A free-swivelling roller carries each front corner of a robotic mower. Design the piece that joins roller and swivel. Heights are from the ground; sizes in mm.

- Roller: 78 across, 56 wide, its middle under the swivel axis sideways, its axle 24 behind it at height 39. Two bearings of 8 bore, outer faces 22 from the roller's middle. The roller must stay on.
- Swivel: a sleeve of 8.2 bore, from height 90.5 to 138.5. A slot across it, 2.8 wide, runs from 117.8 to 128.8. The piece turns with the sleeve, bears on the slot's upper end under load, and drops 8 when the nose is lifted.
- A magnet, 6 across and 6 long, must face up at height 138, to show the drop to a sensor.
- Outside the sleeve, nothing may rise above 90.
- Load, upward on the roller: 15 N standing, 150 N in knocks.
- Mud, water and fertiliser. 40,000 a year.

Axle, arm and stem can be one bar, so there is no joint to work loose. I bend it from bright stainless 304, 7.94 mm across, which fits the 8 mm bearings and slides in the sleeve.

The bar enters the roller from one side, climbs beside it and crosses over it at height 80. That leaves 9 mm beside the roller and 4.5 mm above it. With bends of 10 mm radius, the stem is straight from height 90, just below the sleeve. In a 150 N knock the arm, 41 mm off the roller's middle, sees about 140 MPa, bending and twist together. The steel yields at about 205.

Two cross holes of 2.5 mm take spring pins. One, at height 127.55, rides in the sleeve's slot. The other sits 24.25 mm from the roller's middle, behind a 1 mm shim. The far end stands 4 mm out of the bearing for a push-on ring. A drilled pocket of 6.1 mm in the stem's top holds the magnet.

The model, in CadQuery:

```python
"""Caster rod."""

import math
import cadquery as cq

CASTER_R = 39
TRAIL = 24
CASTER_DROP = 8  # the stem drops when the nose is lifted
DRAFT = 1
STEM_BEARING = (12, 21, 5)
STEM_BEARINGS = (97.3, 113.3)
STEM_TOP = STEM_BEARINGS[1] + STEM_BEARING[2]
MAGNET = 6  # across and long: it closes a Hall switch within 4.9 mm (63 mT) and frees it beyond 7.1 mm (30 mT)
CASTER_ROD_D = 7.94  # 5/16 inch stainless bar
ROD_SIDE, ROD_OVER, ROD_BEND, ROD_TOP, ROD_TIP, CASTER_BEARING, ROLLER_BEARING = 41, 80, 10, 138, -26, 15, (8, 22, 7)


def lean(height, draft=DRAFT):
    return abs(height) * math.tan(math.radians(draft))


def turned(profile):
    """A solid of revolution about z from (radius, z)."""
    return cq.Workplane("XZ").polyline(profile).close().revolve(360, (0, 0), (0, 1))


ROD_PATH = [(ROD_TIP, TRAIL, CASTER_R), (ROD_SIDE, TRAIL, CASTER_R), (ROD_SIDE, 0, ROD_OVER), (0, 0, ROD_OVER), (0, 0, ROD_TOP)]
ROD_PIN_D = 2.5
SHIM = 1
STEM_PIN_Z = STEM_TOP + CASTER_DROP + ROD_PIN_D / 2  # the pin carries the mower at the top of the sleeve's slot, and drops onto the upper bearing
ROD_PINS = [("XZ", (CASTER_BEARING + ROLLER_BEARING[2] + SHIM + ROD_PIN_D / 2, TRAIL, CASTER_R)), ("YZ", (0, 0, STEM_PIN_Z))]  # behind the roller and through the stem
MAGNET_BORE, DRILL_POINT = MAGNET + 0.1, 118

path = cq.Wire.makePolygon([cq.Vector(*p) for p in ROD_PATH]).fillet(ROD_BEND)
rod = (
    cq.Workplane("YZ", origin=ROD_PATH[0])
    .circle(CASTER_ROD_D / 2)
    .sweep(path)
    .faces(">Z or <X")
    .edges()
    .chamfer(0.5)
)
for plane, origin in ROD_PINS:
    rod = rod.cut(cq.Workplane(plane, origin=origin).circle(ROD_PIN_D / 2).extrude(5, both=True))

r, floor = MAGNET_BORE / 2, ROD_TOP - MAGNET  # the magnet's pocket
rod = rod.cut(turned([(0, floor - lean(r, 90 - DRILL_POINT / 2)), (r, floor), (r, ROD_TOP + 1), (0, ROD_TOP + 1)]))

result = rod
```
